Keep dust and fingers off the ball screw of a long linear slide while its carriage passes. Heights are from the slide's underside: the end blocks, 16 and 25 mm thick and 1960 mm apart, have tops that are flat at 76 mm over ±36 mm and slope to 68 mm at ±54 mm, with M4 threads at ±21.6 mm in the middle of each thickness. The slide's side walls are 58 mm high, with their inner faces at ±64 mm. The carriage's arms rise outside ±55.5 mm, two low-friction pads on its back reach 75.5 mm, and the 16 mm screw's axis is at 34 mm; one is needed for each of six machines a year.

The carriage's arms come up on both sides, so the cover can be held only at its ends. It is a shallow roof 108 mm wide, 1.5 mm clear of each arm, in aluminium 2 mm thick on top and 1.8 mm at the sloping edges.

- **Length:** 2001 mm, to the outer faces of both end blocks. Four 4.5 mm holes take the M4 screws.
- **Sag:** held only at the ends, this section would hang about 13 mm in the middle. The carriage's pads lie 0.5 mm under the unsagged roof and carry it as they pass. Elsewhere 34 mm is free above the screw, so the sag touches nothing.
- **Shape:** the sloping edges follow the end blocks and add most of the stiffness that so thin a section can have.
- **Making:** the section is bought by the metre with the slide's profile, then sawn and drilled in a jig.
- **Fingers:** the cover keeps them off from above, but not from the sides. Between each edge and the slide's wall a slot stays open for the arms, 14 mm wide near the ends and 10 mm where the roof sags, and the screw is less than 60 mm behind it. No rigid cover can close this slot, so the room's door switch protects people instead: it acts on the machine's safety relay, and with the door open the slide moves only slowly and while an enabling switch is held.
- **Dust:** the roof catches what falls from straight above, but fine dust can still drift in through the same slots and settle on the screw. The ball nut is specified without wipers, so its designer is asked for one at each end. Both must lie within the nut's 50 mm length, because the carriage's bore leaves only 1 mm behind it.

CAD program (FreeCAD, mm):

```python
"""U module cover."""

import FreeCAD as App
import Part
from FreeCAD import Vector

Z = Vector(0, 0, 1)
SIDES = (-1, 1)
CLEAR = {3: 3.4, 4: 4.5, 5: 5.5, 6: 6.6, 8: 9, 10: 11, 12: 13.5}

length = 1960
idle, drive, motor_block = 16, 25, 0
cover_screw = 4
half, flat, edge, top, t = 54, 36, 68, 78, 2


def both_halves(half):
    """A symmetric outline from its right half."""
    return half + [(-u, v) for u, v in reversed(half)]


def prism(x, points, length):
    outline = [Vector(x, y, z) for y, z in points]
    face = Part.Face(Part.makePolygon(outline + outline[:1]))
    return face.extrude(Vector(length, 0, 0))


def holes(points, way, d, depth):
    """Holes in a face that looks along way."""
    return [Part.makeCylinder(d / 2, depth, p, -way) for p in points]


x0, x1 = -idle, length + drive - motor_block
cover_screws = [Vector(x, side * flat * 0.6, top) for x in (x0 / 2, (length + x1) / 2) for side in SIDES]

cover = prism(x0, both_halves([(flat, top - t), (half, edge), (half, edge + t), (flat, top)]), x1 - x0)
cover = cover.cut(holes(cover_screws, Z, CLEAR[cover_screw], t))

result = cover
Part.show(result)
```
